- Top of a floor stand for a 185 kg, 15 kW motor that drives a vibrating screen. 
- Datum: the upper face, amid the motor's four foot holes; forward is toward the screen.
- Motor: M12 bolts at 279 x 279 mm, through two pads 60 x 340 mm, laid lengthwise. Peak torque 310 N m.
- Below: two channel legs, 180 mm wide, backs 200 mm either side, and a web between them; gussets 187 mm either side, reaching 180 mm forward and back.
- Coupling hood: 460 mm between its side walls, which hang over the top's edges. Each has M8 screws 285 and 385 mm forward, 9.5 mm below the datum. Its fixed front stands 420 mm forward, a sill on the top 259 mm.
- Earth bond, 145 mm long, from the motor's foot, 146 mm to one side, 80 mm back and 70 mm up, to an M6 screw.
- Outdoors; 40 a year.

One flat plate can carry the motor, the hood and the hood's front, which keeps them in line. It is S235, 19.05 mm thick, laser-cut to 460 x 605 mm.

The width equals the hood's inside, so the hood's walls lie flat on the plate's edges. Forward it reaches 420 mm, where the front plate is welded on. Behind, 185 mm covers the pads and gussets.

The thickness lets the hood's M8 screws go straight into the edges, with 5.5 mm of steel above and below each thread. It is ample for the motor. One foot takes 185 x 9.81/4 + 310/(2 x 0.279) = 1.0 kN, about 43 mm from a gusset; on a 100 mm strip that is 7 MPa.

The four 14.5 mm foot holes are drilled after the stand is welded, so that welding can't pull them out of place. An M6 thread, 205 mm to the side and 25 mm forward, takes the earth bond clear of pad and hood. Its hole comes out below only 2 mm outside the leg's back, where the leg's weld lies, and welding would spoil a thread already cut there. So it too is drilled and tapped after the stand is welded, which takes at most 6 mm out of the 180 mm of weld along that back.

The model, in OpenSCAD:

```openscad
// Stand top. IEC 180L base; the origin is on its upper face, amid the four foot holes.

$fn = 96;

MOTOR_FEET = 279;
MOTOR_K = 14.5;
BASE_T = 19.05;
STAND_W = 460;
STAND_FRONT = 420;
STAND_BACK = 185;
BOND_X = 205;
BOND_Y = -25;
HOOD_SCREWS = [33, 133];
HOOD_GAP = 2;
HOOD_Y = -STAND_FRONT + HOOD_GAP;
PITCH = 1.25;  // M8
TAP_DEPTH = 16;  // of blind threads
eps = 0.01;

// Down from the origin, open at the top.
module drill(d, depth) {
    translate([0, 0, -depth])
        cylinder(d = d, h = depth + eps);
}

module tap_blind(d) {
    drill(d, TAP_DEPTH);
    drill(round((d - PITCH) * 10) / 10, TAP_DEPTH + 3 * PITCH);
}

// In the edges of the stand's top.
module hood_screws() {
    for (side = [-1, 1], y = HOOD_SCREWS)
        translate([side * STAND_W / 2, HOOD_Y + y, -BASE_T / 2])
            rotate([0, side * 90, 0])
                children();
}

difference() {
    translate([-STAND_W / 2, -STAND_FRONT, -BASE_T])
        cube([STAND_W, STAND_FRONT + STAND_BACK, BASE_T]);
    for (i = [-1, 1], j = [-1, 1])
        translate([i * MOTOR_FEET / 2, j * MOTOR_FEET / 2, 0])
            drill(MOTOR_K, BASE_T + eps);
    translate([BOND_X, BOND_Y, 0])
        drill(6, BASE_T + eps);  // drilled and tapped M6 once the stand is welded, since it comes out in a leg's weld
    hood_screws() tap_blind(8);
}
```
